Between the strokes of a hand strap tensioner, a ratchet has to keep 62 N m on the shaft from turning it back. The gear for it slides onto a shaft with four flats, 12.9 mm across and 14.95 mm over the rounded corners, inside a handle slot 14 mm wide. One pawl, 9.5 mm wide, drives it, and two others, 6 mm wide and side by side, hold it; these two are set half a tooth apart, and their catches may be no more than 12 degrees apart. Nothing else comes within 20 mm of the axis. It runs oiled but unsealed, and 4,000 are needed a year.

Catches at most 12 degrees apart, two to a tooth, call for 15 teeth or more. I take 18, which gives a catch every 10 degrees. More teeth would be shallower, and the gullet radius would leave little face to push on.

The gear is 34 mm across and 13.5 mm wide, 0.25 mm clear of the slot on each side. Its saw teeth have radial faces and are 2.4 mm deep, with a 1 mm radius in the gullet against cracks. The worst load is 62 N m / 16.3 mm = 3.8 kN on one tooth. On a 6 mm pawl, with about 1.4 mm of face engaged, that is some 450 MPa, so the gear is 42CrMo4 hardened to 48 HRC.

The 13 mm square bore is broached, with 1.5 mm corner radii, and leaves 6 mm of steel under the gullets. The teeth are milled to half the width from each face, with a cutter of the gullet's radius.

The part in CadQuery (millimetres):

```python
"""Ratchet gear."""

from math import cos, degrees, radians, sin
import cadquery as cq

GAP = 0.25                                # side play between pieces that pass each other
SQUARE_BORE = 13
SQUARE_R = 1.5
SLOT_Y = (30.5, 44.5)
GEAR_R, GEAR_TEETH, GEAR_DEPTH, GEAR_LAND, GULLET_R = 17, 18, 3, 0.8, 1
TOOTH = 360 / GEAR_TEETH
GEAR_W = SLOT_Y[1] - SLOT_Y[0] - 2 * GAP


def polar(r, angle):
    return cq.Vector(r * cos(radians(angle)), r * sin(radians(angle)))


ROOT, CREST = cq.Vector(GEAR_R - GEAR_DEPTH, 0), polar(GEAR_R, TOOTH - degrees(GEAR_LAND / GEAR_R))     # ends of a tooth's back

gullet = (
    cq.Workplane("XY")
    .polyline([ROOT, cq.Vector(GEAR_R + 1, 0), CREST + (CREST - ROOT) * 0.25])
    .close()
    .extrude(GEAR_W)
    .edges("|Z")
    .edges("<X")
    .fillet(GULLET_R)
)

bore = (
    cq.Workplane("XY")
    .rect(SQUARE_BORE, SQUARE_BORE)
    .extrude(GEAR_W)
    .edges("|Z")
    .fillet(SQUARE_R)
)

gear = cq.Workplane("XY").circle(GEAR_R).extrude(GEAR_W).cut(bore)
for i in range(GEAR_TEETH):
    gear = gear.cut(gullet.rotate((0, 0, 0), (0, 0, 1), i * TOOTH))

result = gear
```
